Design the upper half of a robot forearm's housing. It hides motors and ropes, gets wiped, and comes off for service. Twenty a year.

From the elbow axis (y forward) and the mid-plane (z up):
- Frame: a deck at z = 19.5 that can be tapped, and round the elbow a hub of 36 mm up to z = 22. The deck's inner front corner lies at y = 57, 22 mm to the inner side. On the hub sits the elbow rope's drum, 36.6 mm across, and an elbow plate passes at z = 23; both are screwed on.
- Motors reach 35 mm to the inner side, z = 16.4. The walls that carry them reach 35.3 mm.
- Behind, the upper arm's block is hollowed to 86 mm radius about the elbow.
- In front, a rolling tube of 22 mm leaves on the centre line, out of a housing of 36 mm that ends at y = 79.5.
- A separate collar, from y = 90 to 100, pulls on over the tube by hand and must hold both halves together. Its bore is 25 mm, with an undercut of 26.3 mm from y = 97.6 to 99.1, into which a 45° slope leads from y = 96.95.
- The lower half meets yours at z = 0 with a lip 1 mm thick and 2 mm high inside the wall. At the tail it takes a screw from behind at z = −4.
- The inner side has an access opening, 28 × 24 mm, centred at y = 16, z = 0, with a rebate 2 mm wider on every side and 1.1 mm deep.

The shape is a curved shell with snaps, and only twenty are wanted a year, so it is sintered in PA12 and painted. The wall is 2.2 mm.

The roof lies at z = 22, level with the hub and 1 mm under the elbow plate. The tail follows a radius of 85 mm, 1 mm inside the block's hollow. Sides 38 mm out leave 0.8 mm beside the motors and 0.5 mm beside their walls.

With an even wall, the nose would be too tight at the deck's inner front corner. The corner lies √(22² + 19.5²) = 29.40 mm from the centre line, and the inside of such a wall there 29.43 mm: 0.03 mm would be left, where a sintered piece needs 0.3 mm. So the inside is relieved by 0.3 mm round that corner. That gives it 0.33 mm, square to the wall, and leaves a wall of about 1.8 mm where the roof's edge is rounded.

Along the parting, an outer skirt 1 mm thick, 0.7 mm at the tail's rounded corners, covers the lower half's lip, so splashes meet a step. Two countersunk M2.5 screws hold the roof; pads under them rest on the deck, because the roof itself stops 0.3 mm above it. A tab hangs down at the tail with a threaded insert for the screw from behind.

The nose ends in half a spigot of 24.8 mm. Two tongues, 6 mm wide and freed by slits, carry barbs 0.6 mm high that snap into the collar's undercut. The tube runs through with 0.55 mm all round.

For service, the cover doesn't come off alone. Its roof closes round the hub under the elbow plate: plate and rope must come off first. The rope's drum can stay. A hole with 0.3 mm round the hub would be 36.6 mm wide, no wider than the drum, so it is 37.2 mm wide and passes the drum with 0.3 mm all round.

The brief leaves no cure for the rest, since no roof that closes round the hub can pass the plate. The lead engineer must choose: either each service takes off plate and rope and tensions the rope again, or the elbow is laid out anew.

The model, in FreeCAD:

```python
"""Upper forearm cover. Here -y is forward, toward the tool, and +x is the inner side."""

import math
import FreeCAD as App
import Part
from FreeCAD import Vector

CLEARANCE = {2: 2.4, 2.5: 2.9, 3: 3.4, 4: 4.5, 5: 5.5, 6: 6.6}  # ISO 273
SUNK_HEAD = 2.24  # ISO 10642, in screw diameters
WALL = 2.2  # covers of the arms
SEAM, LAP = 0.2, 2  # each half of a cover stops SEAM short of the parting, and the lower one laps into the upper
ROOM = 0.3  # round a sintered piece
X, Y, Z = Vector(1, 0, 0), Vector(0, 1, 0), Vector(0, 0, 1)

FORE_W, FORE_T, FORE_TAIL, FORE_KNEE, FORE_TAPER = 76, 44, 85, -10, 11.6
NOSE_CURVE = [(45, 28), (29, 63), (15.6, 90)]  # radius and distance from the elbow
COLLAR_D = 28
COLLAR_END = 100
NOSE_SPIGOT = 24.8
SPIGOT_END = 98.9
BARB, BARB_AT, TONGUE_W, TONGUE_SLIT, TONGUE_ANGLE = 0.6, 97.5, 6, 0.8, 62
DECK_OUT = 19.5
DECK_CORNER = (22, -57)  # the inner front one
ELBOW_DRUM_D = 36.6  # sits on the elbow hub, and is a little wider
COVER_SCREWS = [(17, 14.5), (7, 21.5)]
TAIL_SCREW = Vector(0, FORE_TAIL, -4)
SIDE_HATCH, SIDE_HATCH_Y = (28, 24), -16
TUBE_D = 22


def forward(piece):
    """Turns a piece's z along the arm, toward the tool."""
    return piece.rotated(Vector(0, 0, 0), X, 90)


def cutter(*points):
    """A round piece about z; points are (radius, height) from the bottom up."""
    section = [(0, points[0][1]), *points, (0, points[-1][1])]
    corners = [Vector(r, 0, h) for r, h in section]
    face = Part.Face(Part.makePolygon(corners + corners[:1]))
    return face.revolve(Vector(0, 0, 0), Z, 360)


def slab(xs, ys, zs):
    """A block between two values of x, y and z."""
    low = Vector(min(xs), min(ys), min(zs))
    return Part.makeBox(abs(xs[1] - xs[0]), abs(ys[1] - ys[0]), abs(zs[1] - zs[0]), low)


def both(size):
    return -size, size


FAR = both(200)


def forearm_body(inset):
    half = FORE_W / 2 - inset
    height = FORE_T / 2 - inset
    reach = FORE_TAIL + 5
    tail = FORE_TAIL - inset
    taper = math.radians(FORE_TAPER)

    # the tapered side, as its distance from the elbow, and where it meets the tail
    away = -FORE_W / 2 * math.cos(taper) - FORE_KNEE * math.sin(taper) + inset
    along = math.sqrt(tail**2 - away**2)
    tail_left = Vector(away * math.cos(taper) + along * math.sin(taper), -away * math.sin(taper) + along * math.cos(taper), 0)
    tail_right = Vector(half, math.sqrt(tail**2 - half**2), 0)
    knee = Vector(-half, FORE_KNEE - inset * math.tan(taper / 2), 0)

    end = Part.Arc(tail_right, Vector(0, tail, 0), tail_left).toShape()
    sides = Part.makePolygon([tail_left, knee, Vector(-half, -COLLAR_END, 0), Vector(half, -COLLAR_END, 0), tail_right])
    plan = Part.Face(Part.Wire([end] + sides.Edges))
    plan.translate(Vector(0, 0, -height))
    body = plan.extrude(Vector(0, 0, 2 * height))

    curve = [Vector(r - 1.1 * inset, -y, 0) for r, y in NOSE_CURVE]
    rest = Part.makePolygon([curve[-1], Vector(0, curve[-1].y, 0), Vector(0, reach, 0), Vector(curve[0].x, reach, 0), curve[0]])
    nose = Part.Face(Part.Wire([Part.Arc(*curve).toShape()] + rest.Edges))
    body = body.common(nose.revolve(Vector(0, 0, 0), Y, 360)).removeSplitter().Solids[0]

    if not inset:
        edges = [e for e in body.Edges if abs(e.CenterOfMass.z) > FORE_T / 2 - 0.1 or e.CenterOfMass.y > FORE_TAIL - 15]
        body = body.makeFillet(2.5, edges)
    return body


def upper_half(wall):
    """The shell above the parting, with its rebate."""
    shell = forearm_body(0).common(slab(FAR, FAR, (SEAM, FORE_T)))
    rebate = forearm_body(wall / 2 - 0.1).common(slab(FAR, FAR, (-FORE_T, LAP + SEAM)))
    return shell.cut(rebate).cut(forearm_body(wall)).removeSplitter()


def side_panel(depth, lap):
    """The opening in the inner side of the forearm, or its rebate."""
    width, height = (size + 2 * lap for size in SIDE_HATCH)
    panel = Part.makeBox(depth, width, height, Vector(FORE_W / 2 - depth, SIDE_HATCH_Y - width / 2, -height / 2))
    return panel.makeFillet(3 + lap, [e for e in panel.Edges if e.BoundBox.XLength > depth / 2])


def nose_spigot():
    """Half of the nose spigot with two barbed tongues."""
    (rim, nose), root = NOSE_CURVE[-1], NOSE_SPIGOT / 2
    barb = forward(cutter((root, BARB_AT - BARB), (root + BARB, BARB_AT), (root + BARB, BARB_AT + 0.5), (root, SPIGOT_END)))
    barb = barb.common(slab(both(TONGUE_W / 2), FAR, (0, COLLAR_D)))
    spigot = forward(cutter((rim - 0.5, nose - 2), (rim - 0.5, nose), (root, nose), (root, SPIGOT_END)))
    spigot = spigot.common(slab(FAR, FAR, (LAP + 2 * SEAM, FORE_T)))
    for angle in both(TONGUE_ANGLE):
        spigot = spigot.fuse(barb.rotated(Vector(0, 0, 0), Y, angle))
    for angle in both(TONGUE_ANGLE):
        for x in both((TONGUE_W + TONGUE_SLIT) / 2):
            slit = Part.makeBox(TONGUE_SLIT, COLLAR_END - nose, TONGUE_W, Vector(x - TONGUE_SLIT / 2, -COLLAR_END, root - TONGUE_W / 2))
            spigot = spigot.cut(slit.rotated(Vector(0, 0, 0), Y, angle))
    return spigot.removeSplitter()


def screw_tab(cover, place):
    """A tab with an insert that hangs from the upper cover behind the lower cover's wall."""
    back = place.y - WALL - 0.1
    top = place.z + 12
    tab = slab(both(4), (back - 5, back), (place.z - 4, top))
    root = slab(both(4), (place.y - 1.5 * WALL, place.y - WALL / 2), (place.z + 4 + LAP + 2 * SEAM, top))
    cover = cover.fuse(tab.fuse(root)).removeSplitter()
    return cover.cut(Part.makeCylinder(3.5 / 2, 5, Vector(place.x, back - 5, place.z), Y))


cover = upper_half(WALL)
cover = cover.cut(side_panel(WALL, 0)).cut(side_panel(WALL / 2, LAP))
cover = cover.cut(Part.makeCylinder(ELBOW_DRUM_D / 2 + ROOM, WALL, Vector(0, 0, FORE_T / 2 - WALL)))  # lifts off over the drum

# the wall is thinner by ROOM round the deck's corner
relief = forearm_body(WALL - ROOM).common(slab(*[(at - 2, at + 2) for at in (*DECK_CORNER, DECK_OUT)]))
cover = cover.cut(relief)

# the pads under the screws
head, hole = SUNK_HEAD * 2.5 / 2, CLEARANCE[2.5] / 2
for x, y in COVER_SCREWS:
    cover = cover.fuse(Part.makeCylinder(7 / 2, WALL, Vector(x, y, DECK_OUT))).removeSplitter()
for x, y in COVER_SCREWS:
    countersink = cutter((hole, DECK_OUT - FORE_T / 2), (hole, hole - head), (head + 0.3, 0.3))
    cover = cover.cut(countersink.translated(Vector(x, y, FORE_T / 2)))

cover = cover.fuse(nose_spigot()).removeSplitter()
bore = SPIGOT_END - NOSE_CURVE[-1][1] + 3
cover = cover.cut(forward(Part.makeCylinder((TUBE_D + 1.1) / 2, bore, Vector(0, 0, SPIGOT_END - bore))))

cover = screw_tab(cover, TAIL_SCREW)

result = cover.removeSplitter()
Part.show(result)
```
